On the underside of a rectifier board, one end of a transformer winding must be joined to the drain of a transistor. The joint carries 47 A rms. Two are used in each module, 40,000 a year.

Take the drain pin as origin, in mm. It is 1.25 mm thick; the transistor's other pins stand at (0, 5.45) and (0, -5.45). The winding ends in two 3 mm pins at (10.6, -19.5) and (16.6, -19.5). All pins stand 2.5 mm out of the board and are soldered.

Three other conductors lie on the same face. One fills the area left of x = -3 and sends a tab to x = 2.6 between y = 3 and 8. Another has its edge at x = 25.6 up to y = -12.5, and from there slants to (3.6, 13.5). The third runs across below y = -25. The module's second joint is a mirror image in x, so the same bar lies there turned over; only the first conductor's tab differs, and reaches x = 2.6 between y = -11.5 and -3. Keep at least 1 mm from all three in both places.

At 47 A a flat copper bar beats board tracks. It is 1.5 mm thick, so the pins still stand 1 mm through it for a good solder fillet. Blanking from strip makes the outline and holes together, and tin plating keeps the bar solderable.

The wide end, 15 mm across, takes both winding pins in 3.3 mm holes and stays 1.5 mm from the conductor below it. From there the bar runs slantwise to the transistor, parallel enough to the far conductor to stay more than 3 mm away. It ends in a tab 4 mm wide round the drain pin's 1.5 mm hole. The tab can't grow to the left, upward or downward: it is 1 mm from the conductor on its left and from that conductor's tab, which lies above it in one place and below it in the other.

The tab is the narrowest section, 4 x 1.5 = 6 mm², which means 7.8 A/mm². It is under 6 mm long, so it loses only about 0.04 W. All corners have a 1 mm radius.

The part in FreeCAD (millimetres):

```python
"""Near bar, in the board's own x and y: the drain pin, the brief's origin, lies at (101.4, 280.5)."""

import FreeCAD as App
import Part
from FreeCAD import Vector

OUTPUT_SINK = (94, 292)
STEM = 6
DEVICE_Y = 11.5
LEAD_X = 2.4
INSULATOR_T = 2
TRANSFORMERS = [(OUTPUT_SINK[0] + dx, 240) for dx in (40, -40)]  # air reaches the sink between them
SECONDARY_LEADS = [(x + dx, 21) for x in (-19, 0, 19) for dx in (-3, 3)]
THIN_BAR, BAR_CORNER = 1.5, 1
DRAINS = [(11, 24), (11, 13.5), (5.4, 13.5), (5.4, 9.5), (11, 9.5), (11, -9.5), (5.4, -9.5), (5.4, -13.5)]  # beside a sink's stem, with tabs to two drains

u, v = OUTPUT_SINK
corners = [(14, -35), (29, -35), (29, -25), (14, -9.5), *DRAINS[6:], (11, -13.5), (11, -21), (14, -24)]
outline = [Vector(u + x, v + y, 0) for x, y in corners]

# the board's holes that the bar covers: a transistor's drain and two of a transformer's secondary leads
drain_hole = (u + STEM / 2 + INSULATOR_T + LEAD_X, v - DEVICE_Y)
secondary_holes = [(TRANSFORMERS[0][0] + x, TRANSFORMERS[0][1] + y) for x, y in SECONDARY_LEADS[:2]]

bar = Part.Face(Part.makePolygon(outline + outline[:1])).extrude(Vector(0, 0, THIN_BAR))
bar = bar.makeFillet(BAR_CORNER, [e for e in bar.Edges if e.BoundBox.ZLength > THIN_BAR / 2])

holes = [(drain_hole, 1.5)] + [(p, 3.3) for p in secondary_holes]
for (x, y), diameter in holes:
    bar = bar.cut(Part.makeCylinder(diameter / 2, THIN_BAR + 2, Vector(x, y, -1)))

result = bar
Part.show(result)
```
